The left end of a robot's front roller needs an arm, and that roller hits walls. Datum: roller axis, arm's inner face; x forward, z up.
- Roller bearing: 22.225 mm body, flange inside.
- Ramp, against the inner face: M4 threads at radius 152, 21, 38 and 55° below horizontal toward the rear.
- Chassis rail: web face 34.2 mm outboard, with 5.5 mm holes at (−87.7, −73), (−59.7, −63) and (−31.7, −53). Only its outer side can be reached with a key.
- Gearmotor on the inner side: 190 mm away, 21° below horizontal toward the rear; four M4 on a 16 mm square.
- Its belt runs straight to the roller, 7 to 21 mm outboard, 13 mm either side of the centre line.
- Keep key access to an axle screw at (−38.7, −93).
- Floor: z = −141; stay 6 mm clear.
- Deck: 3 mm sheet, underside at z = −34. It ends at x = −143.7, but from 19 mm outboard it runs on forward.
- Load: 850 N rearward at the roller.
- Two a year.

The knock acts about 63 mm above the rail bolts, so the joint to the rail has to resist twist. A block 70 mm long and 34 mm high bridges the 34.2 mm to the rail, with three M5 bolts right through. It slants with the bolts and stays under the belt. As a solid 52 x 34 mm section it sees 54 N m and about 4 MPa of shear between the layers, plus some bending; with half infill it will be more, so it needs a test. A 3 mm fillet eases its root.

The rest is a 6.35 mm PETG plate that joins roller, ramp and motor, with one window and a hollow edge round the axle screw. Lock nuts press into hexagonal pockets 9 mm deep from the inner face, so only the bolt heads need a key.

It prints on its inner face with five perimeters, which lays the layers along the plate. The bearing seat is then reamed to 22.2 mm.

The model, in FreeCAD:

```python
"""Left intake arm. Its inner face lies on y = 0. A block reaches to the rail, and three bolts through both take a knock on the roller. It also carries the intake motor. x runs forward from the deck's rear edge and z up from the floor, so the roller axis lies at x = 419.7, z = 141."""

import FreeCAD as App
import Part
from FreeCAD import Vector
from math import asin, atan2, cos, degrees, hypot, pi, radians, sin

LEFT = Vector(0, 1, 0)
RIGHT = Vector(0, -1, 0)


def polar(centre, radius, angle):
    return centre[0] + radius * cos(radians(angle)), centre[1] + radius * sin(radians(angle))


def bearing_of(a, b):
    return degrees(atan2(b[1] - a[1], b[0] - a[0]))


GRID = 12.7
PLATE = 6.35  # quarter-inch plate, and prints of that thickness
CLEAR = {3: 3.4, 4: 4.5, 5: 5.5}  # ISO 273, medium
SINK_D, SINK = 8.5, 2.4  # counterbore of an M4 button head
SEAT_PRINT = 22.2
BELT_PITCH = 5
MOTOR_HOLES = 16
DECK_T = 3
DECK_Z = 110  # top of the deck
UNDER = DECK_Z - DECK_T
OPENING_X = 276
RAIL_WALL = 2.5
RAIL_Y = 138.3
WHEEL_D = 96
WHEEL_X = (4 * GRID, 30 * GRID)
AXLE_Z = WHEEL_D / 2
INTAKE = (419.7, 141)  # roller axis
INTAKE_WHEEL_D = 4 * GRID
INTAKE_Y, INTAKE_TOP = 8 * GRID, 146  # inner face and top edge of the arms
RAMP_R = 145
RAMP_LIP = 356.6
RAMP_LOW = 8.5
RAMP_SCREWS = [polar(INTAKE, RAMP_R + 7, angle) for angle in (201, 218, 235)]
INTAKE_BOLTS, INTAKE_NUT_SEAT = [(332, 68), (360, 78), (388, 88)], 9  # M5, through the arm and the rail
INTAKE_BLOCK, INTAKE_BLOCK_R, INTAKE_BLOCK_ROOT = [INTAKE_BOLTS[0], (372, 68), INTAKE_BOLTS[-1], (356, 88)], 7, 3  # the block between arm and rail: its corners and its root fillet
SMALL_TEETH = 14
INTAKE_BELT = 450
INTAKE_SPAN = (INTAKE_BELT - SMALL_TEETH * BELT_PITCH) / 2
INTAKE_MOTOR = polar(INTAKE, INTAKE_SPAN, 201)  # the belt passes 7 under the deck's edge


def wrap(*circles):
    """The face inside a string laid anticlockwise round circles (x, z, r), at y = 0; it leaves those with r < 0 outside."""
    runs = []
    for (x0, z0, r0), (x1, z1, r1) in zip(circles, circles[1:] + circles[:1]):
        heading = atan2(z1 - z0, x1 - x0) + asin((r0 - r1) / hypot(x1 - x0, z1 - z0))
        runs.append((heading,
                     Vector(x0 + r0 * sin(heading), 0, z0 - r0 * cos(heading)),
                     Vector(x1 + r1 * sin(heading), 0, z1 - r1 * cos(heading))))
    edges = []
    for (x, z, r), (come, _, start), (go, end, far) in zip(circles, runs[-1:] + runs[:-1], runs):
        if r:
            middle = come + ((go - come) % (2 * pi) if r > 0 else -((come - go) % (2 * pi))) / 2
            edges.append(Part.Arc(start, Vector(x + r * sin(middle), 0, z - r * cos(middle)), end).toShape())
        edges.append(Part.LineSegment(end, far).toShape())
    return Part.Face(Part.Wire(edges))


def rounded(*corners):
    """The face of an anticlockwise polygon of corners (x, z) or (x, z, radius), at y = 0."""
    circles = []
    for before, (x, z, *radius), after in zip(corners[-1:] + corners[:-1], corners, corners[1:] + corners[:1]):
        come, go = bearing_of(before, (x, z)), bearing_of((x, z), after)
        turn = (go - come + 180) % 360 - 180
        r = sum(radius) * (1 if turn > 0 else -1)
        circles.append((*polar((x, z), r / cos(radians(turn / 2)), come + turn / 2 + 90), r))
    return wrap(*circles)


def across(points, y):
    """Points (x, z) of a side view, at y."""
    return [Vector(x, y, z) for x, z in points]


def holes(points, way, d, depth):
    return [Part.makeCylinder(d / 2, depth, point, way) for point in points]


def sunk_holes(points, way, depth):
    """Counterbored holes for M4 button heads."""
    return holes(points, way, CLEAR[4], depth) + holes(points, way, SINK_D, SINK)


def square_of(centre, size):
    return [(centre[0] + a * size / 2, centre[1] + b * size / 2) for a in (-1, 1) for b in (-1, 1)]


rear, nose, reach = OPENING_X + 2, INTAKE_WHEEL_D / 2, RAIL_Y - RAIL_WALL - INTAKE_Y

outline = wrap((*INTAKE, nose), (INTAKE[0] - 33, INTAKE_TOP + 5, -5), (rear + 6, INTAKE_TOP - 6, 6), (rear, UNDER - 0.5, 0),
               (RAMP_SCREWS[0][0] - 3, UNDER - 6.5, 6), (*RAMP_SCREWS[0], 7), (*RAMP_SCREWS[1], 13), (*RAMP_SCREWS[2], 8), (RAMP_LIP, RAMP_LOW + 5, 5), (WHEEL_X[1] + 3, AXLE_Z - 2, -12))
motor_lug = wrap((*INTAKE_MOTOR, 21), (*RAMP_SCREWS[1], 8), (290, 95, 6))
window = rounded((308, 100, 6), (352, 100, 6), (352, 130, 6), (308, 130, 6))
arm = outline.extrude(LEFT * PLATE).fuse(motor_lug.extrude(LEFT * PLATE))
arm = arm.cut(window.extrude(LEFT * PLATE))

block = wrap(*[(*corner, INTAKE_BLOCK_R) for corner in INTAKE_BLOCK])
block = block.translated(LEFT * PLATE).extrude(LEFT * (reach - PLATE))
arm = arm.fuse(block).removeSplitter()

# the block's root, on the outer face of the plate
around = block.BoundBox
around.enlarge(1)
root = [e for e in arm.Edges
        if abs(e.CenterOfMass.y - PLATE) < 0.001 and around.isInside(e.CenterOfMass)]
arm = arm.makeFillet(INTAKE_BLOCK_ROOT, root)

cuts = holes(across(INTAKE_BOLTS, 0), LEFT, CLEAR[5], reach)
for bolt in INTAKE_BOLTS:
    corners = [polar(bolt, 7.95 / 2 / cos(radians(30)), 30 + 60 * i) for i in range(7)]  # ISO 7040 M5, pressed in
    cuts.append(Part.Face(Part.makePolygon(across(corners, 0))).extrude(LEFT * INTAKE_NUT_SEAT))
cuts += holes(across([INTAKE], 0), LEFT, SEAT_PRINT, PLATE)
cuts += sunk_holes(across(RAMP_SCREWS, PLATE), RIGHT, PLATE)
cuts += sunk_holes(across(square_of(INTAKE_MOTOR, MOTOR_HOLES), PLATE), RIGHT, PLATE)
cuts += holes(across([INTAKE_MOTOR], 0), LEFT, 10, PLATE)

result = arm.cut(cuts).removeSplitter()
Part.show(result)
```
